Our arm's last link needs a standard face that tools bolt to: ISO 9409-1-50-4-M6. That means four M6 threads on a 50 mm circle at 45°, a 6 mm dowel hole on the same circle at 0°, and a 31.5 mm centring bore. Tools centre in it with a boss 3 mm high, and their screws reach 8 mm into the threads.

Behind it is a tubular sleeve with a 40 mm bore and a flat end 68 mm across. Wires to a socket and a push button lie inside the sleeve. That end has four M3 threads, 8 mm deep, on a 57 mm circle, the first at 22.5° from the dowel. The tool's face must lie 9 mm in front of the sleeve's end.

Tools weigh up to 7 kg. If one jams, the wrist can put 36 N m into the joint, in twist or in bending. The face is handled at each tool change and wiped with disinfectant. Quantity: ten a year.

Two centring diameters must be true to each other, so the flange is turned from 6061-T6 bar, then drilled, tapped and reamed in a jig. It is 66 mm across and 9 mm thick, which gives the M6 threads one and a half diameters in aluminium.

At the back a 39.92 mm spigot, 2 mm deep, centres it in the sleeve. At the front the 31.5 mm bore is 6 mm deep, twice what the tool's boss needs. The middle stays solid, 5 mm thick: nothing needs a hole there, and while the tool is off, disinfectant could run through it onto the sleeve's wires.

Four M3 screws hold it from the front, countersunk so that the tool lies flat. Starting at 22.5°, they stand clear of dowel and M6 threads, with at least 4.6 mm of metal between. If they alone held the joint and it slipped under 36 N m, each conical head would take 36 / (4 × 0.0285) = 316 N. The screw stands free for 7.3 mm in its 3.4 mm hole, so this would bend it: 316 × 7.3 / 2 = 1150 N mm, or about 720 MPa in the thread's section, above the 640 MPa at which class 8.8 yields. Friction does not surely prevent the slip: with 2 kN of preload per screw and a coefficient of 0.15 it holds 4 × 2000 × 0.15 × 0.0285 = 34 N m. So two 4 mm dowels, 10 mm long, join the flange to the sleeve's end, 5 mm deep in each part, on the 57 mm circle at 90° and 270° from the tool's dowel. Each takes 36 / 0.057 = 632 N, or 50 MPa in shear. With only one, the flange could turn about it within the spigot's play, and still bend the screws. The dowels are pressed into the flange, in holes reamed to 3.99 mm. The sleeve's designer is asked for their seats, 4 mm wide to H7 and 6 mm deep: a round hole at 90° and, at 270°, a slot 5 mm long towards the middle, so that the dowels' distance need not match exactly. The anodised spigot lets the flange shift by only 0.035 mm, so in each part the dowels' holes must lie within 0.015 mm of their true place from the centring diameter. Standard m6 dowels have at most 0.008 mm of play there, which bends the screws to only about 230 MPa. Bending pulls the worst screw with about 370 N, well below its preload. Paint would spoil the fit, but bare aluminium pits under chlorine disinfectants. So the flange is anodised, 10 µm thick, with its threads and dowel holes plugged; this takes only 0.01 mm of the spigot's 0.08 mm of play.

The model, in build123d:

```python
"""Tool flange."""

import math
from collections import defaultdict, namedtuple
from functools import cache
from build123d import *

PRESS, SLIP = 0.01, 0.08  # on the diameter
LEAD = 0.5  # lead-in chamfer
FINE_THREAD = 12  # M12 x 1, which this flange does not use
PITCH = {2: 0.4, 2.5: 0.45, 3: 0.5, 4: 0.7, 5: 0.8, 6: 1, 8: 1.25, FINE_THREAD: 1}
TAP_DRILL = {2: 1.6, 2.5: 2.05, 3: 2.5, 4: 3.3, 5: 4.2, 6: 5, 8: 6.8, FINE_THREAD: 11}
CLEARANCE = {2: 2.4, 2.5: 2.9, 3: 3.4, 4: 4.5, 5: 5.5, 6: 6.6, 8: 9}
FLANGE_T, FLANGE_D, FLANGE_PCD, SLEEVE_BORE = 9, 66, 57, 40
ISO_PCD, ISO_BORE, ISO_DOWEL = 50, 31.5, 6  # ISO 9409-1-50-4-M6
Z = Vector(0, 0, 1)


def polar(r, angle):
    return r * math.cos(math.radians(angle)), r * math.sin(math.radians(angle))


def circle_of(pcd, count, start=0):
    return [polar(pcd / 2, start + 360 * k / count) for k in range(count)]


def eased(points, round_off):
    """For each corner (x, y, size): where its chamfer or radius starts, its middle, and where it ends."""
    for before, corner, after in zip([points[-1], *points], points, [*points[1:], points[0]]):
        at, size = Vector(*corner[:2]), corner[2] if len(corner) > 2 else 0
        a, b = ((Vector(*p[:2]) - at).normalized() for p in (before, after))
        half = math.acos(max(-1, min(1, a.dot(b)))) / 2
        reach = size / math.tan(half) if round_off and size else size
        middle = at + (a + b).normalized() * (size / math.sin(half) - size) if round_off and size else None
        yield at + a * reach, middle, at + b * reach


def plan(points, round_off=True):
    """A flat outline; a third number is that corner's radius."""
    corners, edges = list(eased(points, round_off)), []
    for (start, middle, end), (onward, _, _) in zip(corners, corners[1:] + corners[:1]):
        if (end - start).length > 1e-6:
            edges.append(Edge.make_line(start, end) if middle is None else Edge.make_three_point_arc(start, middle, end))
        if (onward - end).length > 1e-6:
            edges.append(Edge.make_line(end, onward))
    face = Face(Wire(edges))
    return face if face.normal_at().Z > 0 else -face


def half_section(points, round_off=False):
    """The section of a round piece, (radius, z); a third number is that corner's chamfer."""
    return Plane.XZ * plan(points, round_off)


Bore = namedtuple("Bore", "at along d depth tap tap_depth sink ream blind")


def plain(d, at, along, depth, blind=False):
    return Bore(Vector(at), along, d, depth, 0, 0, 0, 0, blind)


def clear(m, at, along, depth):
    return plain(CLEARANCE[m], at, along, depth)


def sunk(m, at, along, depth):
    return clear(m, at, along, depth)._replace(sink=round(2.24 * m + 0.1, 1))  # ISO 10642


def tapped(m, at, along, depth, blind=True):
    return Bore(Vector(at), along, TAP_DRILL[m], depth + 3 * PITCH[m] * blind, m, depth, 0, 0, blind)


def reamed(d, at, along, depth, blind=True):
    return Bore(Vector(at), along, round(d - 0.2, 1), depth + 0.5 * blind, 0, depth, 0, d, blind)


def drill(holes):
    """Cuts these holes into the piece that is being built."""
    alike = defaultdict(list)
    for hole in holes:
        alike[hole[2:]].append(Plane(hole.at, z_dir=hole.along))
    for (d, depth, tap, tap_depth, sink, ream, blind), planes in alike.items():
        r, wide, end = d / 2, (tap or ream or d) / 2, depth + 0.2 * (not blind)
        mouth = [(0, -1), (sink / 2, -1), (sink / 2, 0), (r, sink / 2 - r)] if sink else [(0, -0.2), (wide, -0.2)]
        bottom = [(wide, tap_depth), (r, tap_depth)] * (wide > r) + [(r, end), (0, end + 0.6 * r)] if blind else [(wide, end), (0, end)]
        cutter = Solid.revolve(half_section(mouth + bottom), 360, Axis.Z)
        add([plane * cutter for plane in planes], mode=Mode.SUBTRACT)


def make_turned(profile, holes=(), round_off=False):
    with BuildPart() as piece:
        revolve(half_section(profile, round_off), Axis.Z)
        drill(holes)
    return piece.part


FLANGE_SCREWS, ISO_SCREWS, ISO_PIN = circle_of(FLANGE_PCD, 4, 22.5), circle_of(ISO_PCD, 4, 45), (ISO_PCD / 2, 0)
FLANGE_DOWEL, FLANGE_PINS = 4, circle_of(FLANGE_PCD, 2, 90)  # pressed in from the back, they take the torque to the sleeve
# The middle stays solid, to keep disinfectant off the sleeve's wires
TOOL_FLANGE = [(0, -2), ((SLEEVE_BORE - SLIP) / 2, -2, LEAD), ((SLEEVE_BORE - SLIP) / 2, 0), (FLANGE_D / 2, 0), (FLANGE_D / 2, FLANGE_T, LEAD), (ISO_BORE / 2, FLANGE_T, LEAD), (ISO_BORE / 2, FLANGE_T - 6), (0, FLANGE_T - 6)]
TOOL_FLANGE_HOLES = ([sunk(3, (x, y, FLANGE_T), -Z, FLANGE_T) for x, y in FLANGE_SCREWS] + [tapped(6, (x, y, FLANGE_T), -Z, FLANGE_T, False) for x, y in ISO_SCREWS]
                     + [reamed(ISO_DOWEL, (*ISO_PIN, FLANGE_T), -Z, FLANGE_T, False)]
                     + [reamed(FLANGE_DOWEL - PRESS, (x, y, 0), Z, 5) for x, y in FLANGE_PINS])


@cache
def make_tool_flange():
    return make_turned(TOOL_FLANGE, TOOL_FLANGE_HOLES)


result = make_tool_flange()
```
